Two of these, one turned half round to face the other, grip hot sprues 3 to 8 mm thick, often glass-filled. That makes 600 a year.

Datum: the gripper's centre line and the line through the pivots. Each jaw turns on a 4 mm hardened pin, 5.5 mm from the centre line. A 4 mm cross pin on the centre line drives both: it stands 38 mm above the pivots with the jaws open and is pushed down to 26 mm to shut them, with up to 96 N. It sits in a blade 4 mm thick, in the middle between side plates 17 mm apart. The gripper's body ends 45 mm above the pivots.

The tips should be 35 to 45 mm below the pivots and open at least 18 mm between them. Each jaw presses with 31 to 45 N. A 0.5 kg sprue with its runner must not slide out, either down or sideways.

Glass fibre would soon round soft teeth, so I mill the jaw from 42CrMo4, harden it to 46 HRC and nickel-plate it.

The tail has a slot 4.1 mm wide, slanted about 26° to the cross pin's path. Over the pin's 12 mm it turns the jaw by 16°. The tips then go from 21.5 mm apart to almost touching, and the upper end of the teeth shuts to about 1 mm, so a 3 mm sprue is held anywhere.

The jaw is 16.6 mm wide, which leaves 0.4 mm between the side plates. Its tail is thinned to 6.1 mm and runs beside the blade with 0.2 mm of play, so both tails fit on one cross pin.

The finger tapers from a 4.5 mm radius at the pivot to 1.6 mm at the tip. Five grooves, 0.7 mm deep at 3.5 mm pitch, stop the sprue from sliding down. Three cross-cuts part the ridges into teeth, so a runner can't slide along them.

The part in build123d (millimetres):

```python
"""Jaw. Drawn open; the origin is on the gripper's centre line, 117 mm above the line through the pivots. The cross pin runs in the slanted slot of its tail, which lies beside the other jaw's."""

import math
from build123d import *

X = Vector(1, 0, 0)
Y = Vector(0, 1, 0)


def polar(radius, angle, centre=(0, 0)):
    return centre[0] + radius * math.cos(math.radians(angle)), centre[1] + radius * math.sin(math.radians(angle))


GRIP_STROKE = 12
JAW_PIVOT, JAW_W, JAW_TURN, PIN_D = (5.5, -117), 16.6, 16, 4
CROSS_PIN_Z = -79
BLADE_T = 4
TAIL_R = 4
SERRATIONS, SERRATION_D, SERRATION_DEPTH, SERRATION_PITCH = 5, 2.5, 0.7, 3.5
CROSS_CUTS, CROSS_CUT_W, CROSS_CUT_R = (-4.5, 0, 4.5), 2.5, 10  # they part the ridges into teeth, so that a runner can't slide along them
FINGER_TIP, TAIL_T, JAW_BORE = (12.3, -154.5, 1.6), (JAW_W - BLADE_T) / 2 - 0.2, PIN_D + 0.1


def on_y(y, spots):
    return [Vector(x, y, z) for x, z in spots]


def front_view(y):
    """Sketch plane at y, drawn in (x, z); it extrudes toward -y."""
    return Plane.XZ.offset(-y)


def facing(point, way):
    return Location(Plane(point, x_dir=Y if abs(way.X) > 0.9 else X, z_dir=way))


def slots(centres, length, width, angle=0):
    with BuildSketch() as sketch:
        with Locations(*centres):
            SlotOverall(length, width, rotation=angle)
    return sketch.sketch


def wrap(*wheels):
    """The outline of a band round wheels (x, y, radius), taken anticlockwise; a negative radius is passed on its other side."""
    runs = []
    for (ax, ay, ar), (bx, by, br) in zip(wheels, [*wheels[1:], wheels[0]]):
        side = math.degrees(math.atan2(by - ay, bx - ax) - math.acos((ar - br) / math.hypot(bx - ax, by - ay)))
        runs.append((polar(ar, side, (ax, ay)), polar(br, side, (bx, by))))
    with BuildSketch() as sketch:
        with BuildLine():
            for run, following in zip(runs, [*runs[1:], runs[0]]):
                straight = Line(*run)
                TangentArc(run[1], following[0], tangent=straight % 1)
        make_face()
    return sketch.sketch


def boss(points, way, diameter, length, mode=Mode.ADD):
    with Locations(*[facing(p, way) for p in points]):
        Cylinder(diameter / 2, length, align=(Align.CENTER, Align.CENTER, Align.MIN), mode=mode)


def drill(points, way, diameter, depth):
    boss(points, way, diameter, depth, Mode.SUBTRACT)


SLOT_OPEN = (0, CROSS_PIN_Z)
SLOT_SHUT = tuple(Vector(-JAW_PIVOT[0], CROSS_PIN_Z - GRIP_STROKE - JAW_PIVOT[1]).rotate(Axis.Z, JAW_TURN) + Vector(*JAW_PIVOT))[:2]


def along_finger(station, off):
    """A point beside the finger's inner face, so far from its tip and so far off the face."""
    *tip, radius = FINGER_TIP
    finger = Vector(*tip) - Vector(*JAW_PIVOT)
    inward = math.degrees(math.atan2(finger.Y, finger.X) - math.acos((TAIL_R + 0.5 - radius) / finger.length))
    return polar(station, inward - 90, polar(radius + off, inward, tip))


SERRATION_CENTRES = [along_finger(SERRATION_PITCH * (k + 0.5), SERRATION_D / 2 - SERRATION_DEPTH) for k in range(SERRATIONS)]
CROSS_CUT_ENDS = [along_finger(station, CROSS_CUT_R - SERRATION_DEPTH) for station in (-CROSS_CUT_R, SERRATION_PITCH * SERRATIONS)]
serrated = True

slot = Vector(*SLOT_SHUT) - Vector(*SLOT_OPEN)
with BuildPart() as jaw:
    extrude(front_view(JAW_W / 2) * wrap((*JAW_PIVOT, TAIL_R + 0.5), (*SLOT_OPEN, TAIL_R + 0.3), (*SLOT_SHUT, TAIL_R + 0.3)), TAIL_T)
    extrude(front_view(JAW_W / 2) * wrap((*JAW_PIVOT, TAIL_R + 0.5), FINGER_TIP), JAW_W)
    middle = Vector(*SLOT_OPEN) + slot / 2
    extrude(front_view(JAW_W / 2) * slots([middle], slot.length + PIN_D + 0.7, PIN_D + 0.1, math.degrees(math.atan2(slot.Y, slot.X))), JAW_W, mode=Mode.SUBTRACT)
    drill(on_y(JAW_W / 2, [JAW_PIVOT]), -Y, JAW_BORE, JAW_W)
    if serrated:
        drill(on_y(JAW_W / 2, SERRATION_CENTRES), -Y, SERRATION_D, JAW_W)
        for y in CROSS_CUTS:
            extrude(front_view(y) * wrap(*[(*end, CROSS_CUT_R) for end in CROSS_CUT_ENDS]), CROSS_CUT_W / 2, both=True, mode=Mode.SUBTRACT)

result = jaw.part
```
